Design the rod that makes the two front wheels of a small vehicle steer together. It joins two bought ball joints whose centres are 710 mm apart with the wheels straight. Both have M12 male shanks, threaded from 23 to 58 mm from the ball's centre: one with 1.75 pitch, the other with 1.25, both right-handed. Each takes a 6 mm lock nut.

The mechanic sets the toe with this rod, without taking a joint off its arm. The arms are 104 mm long, measured square to the rod. One turn should change the toe by no more than 3 mm across a 420 mm tyre. If a wheel jams at full lock, the rod sees 2.1 kN, push or pull. It works in mud and spray, and 100 are needed a year.

The two pitches do the fine setting. When the rod turns, one joint screws in by 1.75 and the other out by 1.25, so the length changes by 0.5 mm a turn. At the tyre that is 0.5 / 104 × 420 = 2 mm. A 5 mm cross hole at mid-length takes a tommy bar.

The rod is S235 tube, 18 outside and 10 inside, zinc plated. The bore is just under both tapping sizes, so the drill only cleans it. At 642 long it leaves 34 mm from each end to the ball, room for the lock nut, and 24 mm of shank in the thread. The threads are 30 deep, which leaves some adjustment.

Push is the worse case. Over 710 mm between balls the tube buckles at π² × 210,000 × 4,660 / 710² = 19 kN, nine times the load. It is sawn to length and tapped at each end.

The model, in FreeCAD:

```python
"""Cross rod."""

import FreeCAD as App
import Part
from FreeCAD import Vector


def hole(at, along, d, depth, **more):
    """A drilled hole; more: tap, tap_depth, pitch, ream, countersink, angle (180: flat bottom)."""
    return {"at": list(at), "along": list(along), "d": d, "depth": depth, **more}


LEFT = (-1, 0, 0)
DOWN = (0, 0, -1)
UP = (0, 0, 1)
KINGPIN_X = 415
TRACK_ARM_EYE = (-60, 104)
ROD_END_GAP = 34
ROD_D, ROD_BORE, ROD_THREAD = 18, 10, 30
COARSE, FINE = 1.75, 1.25  # M12 at the cross rod's two ends: one turn of the rod changes its length by 0.5 and the toe by 2
CROSS_ROD_L = 2 * (KINGPIN_X + TRACK_ARM_EYE[0] - ROD_END_GAP)


def rod_hole(z, way, pitch=COARSE):
    return hole((0, 0, z), way, round(12 - pitch, 1), ROD_THREAD + 6, tap=12, tap_depth=ROD_THREAD, pitch=pitch)


CROSS_ROD_HOLES = [rod_hole(0, UP), rod_hole(CROSS_ROD_L, DOWN, FINE), hole((ROD_D / 2 + 3, 0, CROSS_ROD_L / 2), LEFT, 5, ROD_D + 6)]  # with a hole for a tommy bar


def drill(shape, holes):
    for h in holes:
        at, along = Vector(*h["at"]), Vector(*h["along"])
        shape = shape.cut(Part.makeCylinder(h.get("ream", h["d"]) / 2, h["depth"], at, along))
        if "tap" in h:
            shape = shape.cut(Part.makeCylinder(h["tap"] / 2, h["tap_depth"], at, along))
        if "countersink" in h:
            shape = shape.cut(Part.makeCone(h["countersink"] / 2, h["d"] / 2, (h["countersink"] - h["d"]) / 2, at, along))
    return shape


outer = ROD_D
inner = ROD_BORE
length = CROSS_ROD_L
holes = CROSS_ROD_HOLES

tube = Part.makeCylinder(outer / 2, length).cut(Part.makeCylinder(inner / 2, length))
tube = drill(tube, holes)

result = tube.removeSplitter()
Part.show(result)
```
